This is the fixed carrier of a small camera mount that hangs under a multirotor. Two arches roll on it. Datum: centre of its underside, x across, y to the rear, z up.

- Six flanged bearings (3 mm bore, inner ring 4 mm outside), clamped by M3 screws along y. Seats at y = ±28; on each side at x = 0, z = 5.6 and x = ±37.8, z = 8.1.
- A 3.5 mm rod joins the arches. It swings ±22.5° over the plate, 74.6 mm from an axis at z = -63.
- Four posts on top, each held by an M3 screw from below, 68 x 40 mm apart.
- A 1.5 mm upright plate below, at y = 8.6, with split tabs 6.8 mm wide and M3 screws at x = ±17.
- A servo arm passes up through x 2.5 to 26.5, y 15 to 24.5.
- Load: 6.6 N down on each middle bearing.
- Dry outdoor use, low mass, 1,000 a year.

The bearings need two upright walls, and everything else needs a flat floor, so the shape is a channel. I saw it from 6061 extrusion and mill it, which holds the bearing positions of both walls better than folding sheet.

The floor is 1.5 mm and the walls are 2 mm. A boss of 4.5 mm diameter and 1 mm height at each bearing touches little more than the inner ring, and brings the M3 thread to 3 mm, one diameter.

Each wall has two ears 11.5 mm high for the outer bearings. Between them the top edge follows R71.6 about the roll axis, 1.25 mm under the swinging rod, and drops below 3 mm at the valleys beside the ears. At full roll the rod still clears the ears by about 1 mm.

Two 8 x 1.6 mm mortises take the tabs, and a 29 x 10.5 mm window lets the arm through. Six round holes and a waist at each end take out mass, and leave about 2 mm beside the post holes. The window leaves 1.4 mm beside the nearest one.

CAD program (CadQuery, mm):

```python
"""Top plate."""

from math import cos, radians, sin, sqrt
import cadquery as cq

ROLL_Z = 36  # centre of the arches
M3 = 3
THREAD_MOUTH = 0.15
M3_CLEAR = 3.2
SHEET = 1.5
CORNER_R = 1
MORTISE_L = 8
MORTISE_W = SHEET + 0.1
RIM_R = 77.5
SLOT_OUTER_R = 71.6
TOP_Z = 99
TOP_L = 81
TOP_W = 54
FLOOR = 1.5
WALL = 2
BOSS = (4.5, 1)  # diameter, height: bears on a roller's inner ring, and gives its screw one diameter of thread
EAR_H = 11.5
EAR_X = 33.5
EAR_R = 3
VALLEY_X = 30
VALLEY_R = 2
WALL_R = 71.6
WAIST_X = 34.5
WAIST_Y = 16
WAIST_MOUTH_Y = 20.5
WAIST_R = 4
POST_PITCH = (68, 40)
BIG_HOLE_D = 18.5
BIG_HOLES = [(-20, -3.5), (20, -3.5)]
SMALL_HOLE_D = 12
SMALL_HOLES = [(-23, 18), (-7.5, 18), (-7.5, -17.5), (7.5, -17.5)]
WINDOW_X = (2, 31)
WINDOW_Y = (14.3, 24.8)
WINDOW_R = 2
BEARING_D = 6
ROLLER_ANGLE = 28
SERVO_PLATE_Y = 8.6
SERVO_TABS = 34
BOSS_Y = TOP_W / 2 + BOSS[1]


def from_crown(radius, angle):
    """A point of an arch, by its angle from the crown."""
    return radius * sin(radians(angle)), radius * cos(radians(angle))


ROLLERS = [from_crown(RIM_R + BEARING_D / 2, -ROLLER_ANGLE), (0, SLOT_OUTER_R - BEARING_D / 2), from_crown(RIM_R + BEARING_D / 2, ROLLER_ANGLE)]


def round_corners(body, edges, x, radius):
    """Rounds those of the selected edges that lie at x, on both sides."""
    return body.edges(edges).filter(lambda e: abs(abs(e.Center().x) - x) < 0.01).fillet(radius)


def make_wall():
    """A wall of the top plate: two ears, and a crest that the cross rod passes over."""
    drop, end = TOP_Z - ROLL_Z, TOP_L / 2
    valley = sqrt(WALL_R**2 - VALLEY_X**2) - drop
    wall = (
        cq.Workplane("XZ", origin=(0, WALL - TOP_W / 2, 0))
        .moveTo(VALLEY_X, valley)
        .threePointArc((0, WALL_R - drop), (-VALLEY_X, valley))
        .polyline(
            [(-EAR_X, EAR_H), (-end, EAR_H), (-end, 0), (end, 0), (end, EAR_H), (EAR_X, EAR_H)],
            includeCurrent=True,
        )
        .close()
        .extrude(WALL)
    )
    wall = round_corners(wall, "|Y", VALLEY_X, VALLEY_R)
    wall = round_corners(wall, "|Y", EAR_X, CORNER_R)
    wall = round_corners(wall, "|Y and >Z", end, EAR_R)

    rollers = [(x, z + ROLL_Z - TOP_Z) for x, z in ROLLERS]
    return (
        cq.Workplane("XZ", origin=(0, -BOSS_Y, 0))
        .pushPoints(rollers)
        .circle(BOSS[0] / 2)
        .extrude(-BOSS[1])
        .union(wall)
        .pushPoints(rollers)
        .cskHole(M3, M3 + 2 * THREAD_MOUTH, 90, depth=BOSS[1] + WALL)
    )


def make_floor():
    end, side = TOP_L / 2, TOP_W / 2
    half = [(end, -side), (end, -WAIST_MOUTH_Y), (WAIST_X, -WAIST_Y), (WAIST_X, WAIST_Y), (end, WAIST_MOUTH_Y), (end, side)]
    floor = cq.Workplane("XY").polyline(half + [(-x, -y) for x, y in half]).close().extrude(FLOOR)
    floor = round_corners(floor, "|Z", WAIST_X, WAIST_R)

    # each mortise takes a tab, and the screw between its prongs
    mortises = [(-SERVO_TABS / 2, SERVO_PLATE_Y), (SERVO_TABS / 2, SERVO_PLATE_Y)]
    floor = (
        floor.pushPoints(BIG_HOLES)
        .circle(BIG_HOLE_D / 2)
        .cutBlind(FLOOR)
        .pushPoints(SMALL_HOLES)
        .circle(SMALL_HOLE_D / 2)
        .cutBlind(FLOOR)
        .rarray(*POST_PITCH, 2, 2)
        .circle(M3_CLEAR / 2)
        .cutBlind(FLOOR)
        .pushPoints(mortises)
        .slot2D(MORTISE_L, MORTISE_W)
        .cutBlind(FLOOR)
        .pushPoints(mortises)
        .circle(M3_CLEAR / 2)
        .cutBlind(FLOOR)
    )

    # the roll arm swings up through this window
    window = (
        cq.Workplane("XY")
        .box(WINDOW_X[1] - WINDOW_X[0], WINDOW_Y[1] - WINDOW_Y[0], FLOOR, centered=False)
        .edges("|Z")
        .fillet(WINDOW_R)
        .translate((WINDOW_X[0], WINDOW_Y[0], 0))
    )
    return floor.cut(window)


wall = make_wall()
result = make_floor().union(wall).union(wall.mirror("XZ"))
```
